This part joins the foot of a robot arm to a work table. Angles count from one of the foot's screws, and all circles share the arm's vertical axis. The foot is 151 mm across; its four M8 screws sit on a 132 mm circle at 0°, 90°, 180° and 270°, reach 11 mm below its face and are tightened to 20 N m. On the same circle it has an 8 H7 hole at 45° and an 8 mm slot at 225°, both 9 mm deep, which must locate it. The table offers four M8 threads on a 172 mm circle, the first at 22.5°. A sudden stop loads the joint with 240 N m, tilting or turning. The part may fill a 220 mm circle, and must let the arm be fixed or removed from above. We need 4,000 a year.

The table's threads lie outside the foot, so a flat ring with two sets of holes does the job. It is turned from thick 6061-T6 tube, then drilled and anodised.

- **Thickness, 12 mm:** the foot's screws reach 11 mm down and find thread all the way. At 20 N m each pulls about 20 / (0.2 × 0.008) = 12.5 kN. The tilt adds 2 × 240 / (4 × 0.066) = 1.8 kN at most.
- **Outside, 192 mm:** this leaves 3 mm beside the 14 mm counterbores of the table's screws. These are 8 mm deep, so an M8 head lies flush, with 4 mm of plate under it.
- **Access:** the counterbores begin 3.5 mm outside the foot, so a key reaches the table's screws with the arm in place.
- **Location:** two holes, reamed 0.02 mm under 8 mm, hold pressed dowels for the foot's hole and slot.
- **Bore, 90 mm:** it saves 0.2 kg against a full disc.

The model, in CadQuery:

```python
"""Adapter plate."""

import cadquery as cq

PRESS = 0.02  # a pressed dowel's hole is reamed so much under its diameter
CLEAR = {2: 2.4, 3: 3.4, 4: 4.5, 5: 5.5, 6: 6.6, 8: 8.5}
ADAPTER_R, ADAPTER_T, TABLE_BOLT_R, TABLE_BOLT_ANGLE = 96, 12, 86, 22.5
ADAPTER_BORE_R = 45
FOOT_BOLT_R = 66
FOOT_PINS = (45, 225)

result = (
    cq.Workplane("XY")
    .circle(ADAPTER_R)
    .circle(ADAPTER_BORE_R)
    .extrude(ADAPTER_T)
    .faces("|Z")
    .edges()
    .chamfer(1)
    .faces(">Z")
    .workplane()
    .polarArray(FOOT_BOLT_R, 0, 360, 4)
    .hole(8)
    .faces(">Z")
    .workplane()
    .polarArray(FOOT_BOLT_R, FOOT_PINS[0], 360, len(FOOT_PINS))
    .hole(8 - PRESS)
    .faces(">Z")
    .workplane()
    .polarArray(TABLE_BOLT_R, TABLE_BOLT_ANGLE, 360, 4)
    .cboreHole(CLEAR[8], 14, 8)
)
```
